One of two beams that carry a film feeder's moving carriage; this one also carries the drive. Distances are from its front end and from the rail's seat, in mm.

- Rail: 15 wide, 600 long, M4 holes every 60, the last 20 from the rear end. It is the master rail and must lie straight.
- Support: a single post, 30 × 90 on top with the 90 lengthwise, centred 514 back.
- Stack magazines pass beneath the first 142, their tops 22 below the seat.
- Carriage load: 60 N at 30 back in its front position.
- Ball screw: axis 49 to the outer side and 8 above the seat, with bearing plates at the front end and 557.5 back. Peak thrust 540 N.
- A shock absorber's holder sits on the inner side near the rear, 600 N. The front bearing plate holds a second shock absorber, which pulls it forward off the beam with 600 N.
- Grease trays hang on the outer side.
- Annual need: 20.

The post stands far back, so the beam is a long cantilever that has to be thin just where magazines pass. I mill it from 6061 plate, 30 mm wide, 600 mm long and 65 mm deep. The front 180 mm is only 15 mm thick, which clears the magazines by 7 mm.

The carriage's 60 N acts 150 mm ahead of the step. It bends the nose by F·a³/3EI = 0.12 mm, with I = 8,440 mm⁴. A 10 mm radius eases the step.

Four 4 mm dowels along one edge of the seat set the rail straight. Its M4 threads go through the nose and are blind in the deep part.

On the post, an 8 mm and a 3 mm dowel fix position and angle. Two M8 screws go down from the top, their heads sunk so that the rail lies over them. Threads and holes in the sides and front end take bearing plates, shock absorber holder and trays.

The part in CadQuery (millimetres):

```python
"""Drive beam. The rail's seat is z = 0, its middle x = 0, and -x is the outer side; y = 0 lies 80 behind the front end.
FEED_SCREW's x and all heights above 900 are the machine's, in which this beam stands at x = -185 with its seat at 997."""

import cadquery as cq

GRID = 30
RAIL_PITCH = 60
RAIL_END = 20
SCREW_L = 540
DOWEL_D, DOWEL_L, DOWEL_PROUD, RAIL_W = 4, 12, 3, 15  # each master rail is pushed against a row of dowels, which its blocks pass over
SUPPORT_FLANGE = 10
PEDESTAL_T = 15
GANTRY_Y = 434
PILOT_D, PILOT_L, CLOCK_D, CLOCK_AT = 8, 20, 3, (41.3, 11.3)  # the dowels in a post's faced ends
BEAM_Z, BEAM_H, BEAM_FRONT, BEAM_STEP, BEAM_L, NOSE_H, NOSE_HOLES = 932, 65, -80, 100, 600, 15, 16
BEAM_TOP = BEAM_Z + BEAM_H
BEAM_Y = BEAM_FRONT + BEAM_L / 2
FEED_RAIL_PINS = (-40, 140, 320, 500)
FEED_SCREW = (-234, BEAM_FRONT + SCREW_L, 1005)  # its shoulder
FEED_PLATE_Y, FEED_PLATE_SCREWS = FEED_SCREW[1] + SUPPORT_FLANGE + PEDESTAL_T / 2, (950, 970)
DRIP_TRAY, DRIP_TRAY_Y, DRIP_TRAY_SCREWS, DRIP_SCREW_Z = (360, 60, 48), 280, (-120, 100), 30
NOSE_TRAY_Y = 14
NOSE_TRAY_SCREWS = (-25, 45)
NOSE_SCREW_Z = 11.5
NOSE_TRAY_Z = BEAM_Z + DRIP_TRAY[2] + 0.5
BUFFER_BLOCK_Y = 494
BUFFER_BLOCK_SCREWS = (945, 978)
PITCH = {3: 0.5, 4: 0.7, 5: 0.8, 6: 1, 8: 1.25, 12: 1, 16: 2}
CLEAR = {3: 3.4, 4: 4.5, 5: 5.5, 6: 6.6, 8: 9}
COUNTERBORE = {3: 6.2, 4: 7.8, 5: 9.5, 6: 11, 8: 14}
SUNK = {d: d + 0.5 for d in CLEAR}
LEAD_IN = 0.5
PLANE = {"X": "YZ", "Y": "XZ", "Z": "XY"}
INWARD = {"+X": -1, "-X": 1, "+Y": 1, "-Y": -1, "+Z": -1, "-Z": 1}  # along the plane's normal; that of XZ is -y
MIDDLE = [(0, 0)]


def corners(a, b=None, about=MIDDLE):
    """The corners of an a x b rectangle about each point; two points if a or b is 0."""
    b = a if b is None else b
    return [(u + i, v + j) for u, v in about for i in sorted({-a / 2, a / 2}) for j in sorted({-b / 2, b / 2})]


def rail_holes(length):
    return [length / 2 - u for u in range(RAIL_END, length, RAIL_PITCH)]


def spots(face, level, points):
    """Places on the face that looks the named way; the points give the other two coordinates in x, y, z order."""
    origin = tuple(level if axis == face[1] else 0 for axis in "XYZ")
    return cq.Workplane(PLANE[face[1]], origin=origin).pushPoints(points)


def drill(body, face, level, points, d, depth):
    return body.cut(spots(face, level, points).circle(d / 2).extrude(INWARD[face] * depth))


def tap(body, face, level, points, d, depth):
    """Blind threads, with the tap drill three pitches deeper. A through thread is drilled at its major diameter."""
    body = drill(body, face, level, points, d, depth)
    return drill(body, face, level, points, round(d - PITCH[d], 1), depth + 3 * PITCH[d])


def counterbore(body, face, level, points, d, depth):
    """Clearance holes with room for the heads of ISO 4762 screws."""
    body = drill(body, face, level, points, CLEAR[d], depth)
    return drill(body, face, level, points, COUNTERBORE[d], SUNK[d])


def seat(body, face, level, points, d, depth):
    """Fitted bores, H7, with a lead-in."""
    body = drill(body, face, level, points, d, depth)
    cone = cq.Solid.makeCone(d / 2 + LEAD_IN, d / 2, LEAD_IN, cq.Vector(0, 0, 0), cq.Vector(0, 0, INWARD[face]))
    return body.cut(spots(face, level, points).eachpoint(lambda place: cone.moved(place), True))


def dowel_hole(body, face, level, points, d, depth):
    """Blind reamed holes, with the drill 3 deeper."""
    body = seat(body, face, level, points, d, depth)
    return drill(body, face, level, points, d - 0.1, depth + 3)


FEED_DATUM = [((RAIL_W + DOWEL_D) / 2, y) for y in FEED_RAIL_PINS]


def beam():
    """Its top, z = 0, carries a guide rail; the magazines pass under its nose."""
    rear, holes = BEAM_FRONT + BEAM_L, [(0, BEAM_Y + y) for y in rail_holes(BEAM_L)]
    bar = (
        cq.Workplane("YZ")
        .polyline([(BEAM_FRONT, 0), (BEAM_FRONT, -NOSE_H), (BEAM_STEP, -NOSE_H), (BEAM_STEP, -BEAM_H), (rear, -BEAM_H), (rear, 0)])
        .close()
        .extrude(GRID / 2, both=True)
        .edges("|X")
        .edges(">>Y[1]")
        .fillet(10)
    )
    bar = drill(bar, "+Z", 0, [p for p in holes if p[1] < BEAM_STEP], 4, NOSE_H)
    bar = tap(bar, "+Z", 0, [p for p in holes if p[1] > BEAM_STEP], 4, 12)
    bar = counterbore(bar, "+Z", 0, corners(0, 2 * GRID, [(0, GANTRY_Y)]), 8, BEAM_H)
    bar = dowel_hole(bar, "-Z", -BEAM_H, [(0, GANTRY_Y)], PILOT_D, PILOT_L / 2 + 1)
    return dowel_hole(bar, "-Z", -BEAM_H, [(-CLOCK_AT[1], GANTRY_Y + CLOCK_AT[0])], CLOCK_D, DOWEL_L / 2 + 1)


bar = beam()
bar = tap(bar, "-Y", BEAM_FRONT, corners(NOSE_HOLES, 0, [(0, -NOSE_H / 2)]), 5, 12)
bar = tap(bar, "-X", -GRID / 2, [(DRIP_TRAY_Y + y, DRIP_SCREW_Z - BEAM_H) for y in DRIP_TRAY_SCREWS], 4, 10)
bar = tap(bar, "-X", -GRID / 2, [(NOSE_TRAY_Y + y, NOSE_TRAY_Z + NOSE_SCREW_Z - BEAM_TOP) for y in NOSE_TRAY_SCREWS], 4, 10)
bar = tap(bar, "+X", GRID / 2, [(BUFFER_BLOCK_Y, z - BEAM_TOP) for z in BUFFER_BLOCK_SCREWS], 6, 17)
bar = dowel_hole(bar, "+Z", 0, FEED_DATUM, DOWEL_D, DOWEL_L - DOWEL_PROUD)
bar = drill(bar, "-X", -GRID / 2, [(FEED_PLATE_Y, z - BEAM_TOP) for z in FEED_PLATE_SCREWS], CLEAR[6], GRID)

result = bar
```
